This is the back of a flat triangular light in a kiosk's front. People will lean on the light from the corridor.

Take the lit field's square corner as origin: x along its 265 mm base, z up its 371 mm upright edge, depth from the tray's front face.

- A self-adhesive LED sheet of the field's size sticks to the front face. Its lead leaves at (132.5, 25) through a bush for an 18 mm hole.
- M4 studs hold the tray: from (25, -21) in three equal steps to (305.8, -21), then in four equal steps to (25, 372.1).
- No studs fit along the upright edge. Behind it, 20.5 mm deep, is a steel rail's flat face, from x = -3 to 30. The rail's web bars the way beyond x = -6, and a 3 mm inside radius joins the two.
- Indoors; 150 a year.

Two edges are bolted and the third is free, right where someone may push. The rail behind that edge is the support I need, so I fold the tray back along it: a 20 mm flange whose end stops 0.5 mm short of the rail's flat. Its outer edge meets the radius beside the flat first, after 0.33 mm. The light gives by that third of a millimetre and then stands on steel. The flange's outer face is at x = -4, 2 mm clear of the web.

The sheet is 3 mm galvanised steel. It is eight times as stiff as 1.5 mm, which matters for a plate that must keep an acrylic light flat between distant studs. Zinc is finish enough where nobody sees it.

Laser cutting gives the outline, which runs 32 mm past base and diagonal, the eight 4.5 mm stud holes and the 18 mm hole for the lead. One bend completes it.

The part in build123d (millimetres):

```python
"""Top left light tray."""

import math
from build123d import *

RIGHT = (1, 0, 0)
FRONT = (0, -1, 0)
REAR = (0, 1, 0)
UP = (0, 0, 1)
CLEAR = {3: 3.4, 4: 4.5, 5: 5.5, 6: 6.6, 8: 9, 10: 11}
WIDTH = 880
OPENING_Z = (315, 1975)
SLOPE = 1.4  # rise over run of all four diagonals
FIELDS = {"Top left": ((-WIDTH / 2, 1604), 1, 265, 32), "Top right": ((WIDTH / 2, OPENING_Z[1]), -1, 436, 27),
          "Low right": ((WIDTH / 2, 841), -1, 192, 28), "Bottom left": ((-WIDTH / 2, OPENING_Z[0]), 1, 234, 38)}
HEX_BORDER = 4
LIGHT_TRAY_T = 3
MASK_LAP = 10
LIGHT_LAP, LIGHT_STUD_FIRST, LIGHT_STUD_PITCH, LIGHT_FLANGE = 32, 25, 130, 20
LIGHT_STUD_OFF = (MASK_LAP + LIGHT_LAP) / 2
BUSH_HOLE = 18


def at(x=0, y=0, z=0, way=UP, across=None):
    """A place whose z axis points the given way."""
    return Location(Plane((x, y, z), x_dir=across or (REAR if way[0] else RIGHT), z_dir=way))


def folded(line, t):
    """Section of a folded sheet: line runs along one face, the metal lies to its left, and the inside radius is t."""
    points = [Vector(*p) for p in line]
    ways = [(b - a).normalized() for a, b in zip(points, points[1:])]
    lefts = [Vector(-w.Y, w.X) for w in ways]
    edges, ends = [], []
    for off in (0, t):
        first = last = points[0] + lefts[0] * off
        for k in range(1, len(ways)):
            turn = math.atan2(ways[k - 1].cross(ways[k]).Z, ways[k - 1].dot(ways[k]))
            radius = 2 * t if turn > 0 else -t
            centre = points[k] - ways[k - 1] * abs(radius * math.tan(turn / 2)) + lefts[k - 1] * radius
            a, b, c = (centre + v * (off - radius) for v in (lefts[k - 1], (lefts[k - 1] + lefts[k]).normalized(), lefts[k]))
            edges += [Edge.make_line(last, a), Edge.make_three_point_arc(a, b, c)]
            last = c
        ends.append((first, points[-1] + lefts[-1] * off))
        edges.append(Edge.make_line(last, ends[-1][1]))
    return Face(Wire(edges + [Edge.make_line(a, b) for a, b in zip(*ends)]))


def outline(points):
    """A flat face through the points, taken anticlockwise."""
    area = sum(a[0] * b[1] - b[0] * a[1] for a, b in zip(points, [*points[1:], points[0]]))
    return Face(Wire.make_polygon(points if area > 0 else points[::-1]))


def triangle(width, side=0, base=0, diagonal=0):
    """A honeycomb field about its square corner, with each edge moved out by the amount given."""
    reach = width + diagonal * math.hypot(1, SLOPE) / SLOPE
    return [(-side, -base), (reach + base / SLOPE, -base), (-side, SLOPE * (reach + side))]


def field_studs(width):
    """Evenly spaced along a field's base and up its diagonal."""
    points = [Vector(p) for p in triangle(width, -LIGHT_STUD_FIRST, LIGHT_STUD_OFF, LIGHT_STUD_OFF)]
    runs = [(a, b, math.ceil((b - a).length / LIGHT_STUD_PITCH)) for a, b in zip(points, points[1:])]
    return [tuple(p)[:2] for p in (points[0], *[a + (b - a) * k / n for a, b, n in runs for k in range(1, n + 1)])]


def light_outline(width, side):
    """A field with a lap along its base and its diagonal, and its tip cut off."""
    corner, point, apex = triangle(width, side, LIGHT_LAP, LIGHT_LAP)
    top = SLOPE * width + LIGHT_LAP
    return outline([corner, point, ((apex[1] - top) / SLOPE - side, top), (-side, top)])


def lamp_lead(field):
    """Where the lead leaves the back of an LED sheet, through its tray."""
    return (0, -90) if field == "Cross" else (FIELDS[field][2] / 2, 25)


field = "Top left"

width, t = FIELDS[field][2], LIGHT_TRAY_T
flat_from = 2 * t - HEX_BORDER
with BuildPart() as tray:
    with BuildSketch(Plane.XZ) as shape:
        add(light_outline(width, -flat_from))
        fillet(shape.vertices().sort_by(Axis.X)[-1], 4)
    extrude(amount=-t)
    extrude(Plane.XY.offset(-LIGHT_LAP) * folded([(-HEX_BORDER, LIGHT_FLANGE), (-HEX_BORDER, 0), (flat_from + t, 0)], t), amount=SLOPE * width + 2 * LIGHT_LAP, dir=UP)
    for centres, hole in ((field_studs(width), CLEAR[4]), ([lamp_lead(field)], BUSH_HOLE)):
        with Locations(*[at(x, 0, z, FRONT) for x, z in centres]):
            Hole(hole / 2, 5)

result = tray.part
```
